Four posts hang a payload plate under the floor of a survey drone. Please design the post; we need 480 a year.

They stand on a square of 108 mm. The floor's underside and the payload plate's top are 78 mm apart. Both plates are 2 mm thick with 4.5 mm holes. Above the floor, on the same axis, stands a threaded M4 pillar, 8 mm across; an M4 stud 20 mm long joins it to the post through the floor. From below, an M4 x 10 button-head screw holds the plate.

Payload is 5 kg, and a hard landing can push it sideways with 2 g. A cable 4 mm thick is tied to one post, and hands reach between the posts to the payload's thumb screws, so keep them slim. It must be possible to tighten a post on its stud without marking it.

Both ends are held flat against plates, so a sideways push bends the post in an S, with most stress at the ends and none half way. 5 kg at 2 g is 98 N, or 24.5 N per post; times 39 mm that is 960 N mm. A 7 mm post, hollowed by its M4 thread, has a modulus of 30 mm³, so it sees 32 MPa. Seven millimetres is slim and ample in 7075.

At the lower end a collar, 12 mm across and 5 mm high, gives the thin payload plate a broad seat around its 4.5 mm hole.

Both ends are tapped M4, 10.5 mm deep. The stud passes 2 mm of floor and leaves 9 mm for each side, so it never bottoms.

For tightening, a 2 mm cross hole takes a pin. It sits exactly half way, where the post doesn't bend. The post is turned from 12 mm bar against a centre.

The model, in FreeCAD:

```python
"""Hanger post."""

import FreeCAD as App
import Part
from FreeCAD import Vector

PITCH = {3: 0.5, 4: 0.7, 6: 1, 8: 1.25}  # ISO metric coarse
HANGER_D = 7
HANGER_L = 78
HANGER_FOOT_D, HANGER_FOOT_H = 12, 5  # the collar at each post's lower end
HANGER_THREAD = 10.5
TOMMY_D = 2  # cross hole by which a post is tightened


def tapped_hole(d, depth, point, direction):
    """A blind thread from point along direction, with the tap drill running on under it."""
    thread = Part.makeCylinder(d / 2, depth, point, direction)
    drill = Part.makeCylinder((d - PITCH[d]) / 2, depth + 2 * PITCH[d], point, direction)
    return thread.fuse(drill)


low_end = Vector(0, 0, -HANGER_L)
post = Part.makeCylinder(HANGER_D / 2, HANGER_L, low_end)
foot = Part.makeCylinder(HANGER_FOOT_D / 2, HANGER_FOOT_H, low_end)
post = post.fuse(foot).removeSplitter()
post = post.cut(tapped_hole(4, HANGER_THREAD, Vector(0, 0, 0), Vector(0, 0, -1)))
post = post.cut(tapped_hole(4, HANGER_THREAD, low_end, Vector(0, 0, 1)))
tommy_hole = Part.makeCylinder(
    TOMMY_D / 2, 2 * HANGER_D, Vector(-HANGER_D, 0, -HANGER_L / 2), Vector(1, 0, 0)
)  # half way, where it doesn't bend
post = post.cut(tommy_hole).removeSplitter()

result = post
Part.show(result)
```
